A firefighting robot cools itself with water tapped from its main pipe, and this part leads that water from the pipe to a 0.3 kg solenoid valve. The stainless pipe is 76.1 mm across with a 3 mm wall, and has a 13 mm hole in its side. The valve comes with an M14 × 1.5 union nut, 17 mm across flats, which covers 8.5 mm of thread and seals on a flat 8 × 12 mm copper ring. Measured from the pipe's axis, a steel stand reaches 80 mm out, and its edge passes only 13 mm beside the tapping's axis, so the nut has to be tightened beyond it. The water is at 8 bar, proved at 12, and the compartment is wet; 60 are needed a year.

The nut must clear a stand that ends 80 mm from the pipe's axis. I make the part 54 mm long outside the pipe, so its thread starts at 38 + 45.5 = 83.5 mm and a spanner can swing past the stand.

It is turned from 304 bar, which welds to the stainless pipe and does not rust in the wet. A 12.8 mm spigot, 3 mm long, centres it in the pipe's hole and ends about level with the bore. The body is 20 mm thick, which leaves 3 mm to the stand's edge. An 8 mm bore matches the copper ring.

Behind the M14 thread a neck of 11.6 mm, below the thread's root, lets the die run out and the nut go fully home. The end face is left 12.4 mm wide inside its chamfer, so the 12 mm ring bears all round.

CAD program (CadQuery, mm):

```python
"""Spray boss. Welded to the main pipe; ends in M14 x 1.5, past the monitor's stand, where a spanner swings; z = 0 is the pipe's outside, 38 mm from its axis, and z points away from the pipe"""

import cadquery as cq

SPRAY_BOSS_L = 54
TEE_THREAD = 8.5

neck = SPRAY_BOSS_L - TEE_THREAD
half_section = [
    (8 / 2, -3),
    (12.8 / 2 - 0.3, -3),
    (12.8 / 2, -3 + 0.3),
    (12.8 / 2, 0),
    (20 / 2, 0),
    (20 / 2, neck - 5 - 1),
    (20 / 2 - 1, neck - 5),
    (11.6 / 2, neck - 5),
    (11.6 / 2, neck),
    (14 / 2, neck),
    (14 / 2, SPRAY_BOSS_L - 0.8),
    (14 / 2 - 0.8, SPRAY_BOSS_L),
    (8 / 2, SPRAY_BOSS_L),
]

result = cq.Workplane("XZ").polyline(half_section).close().revolve(360, (0, 0), (0, 1))
```
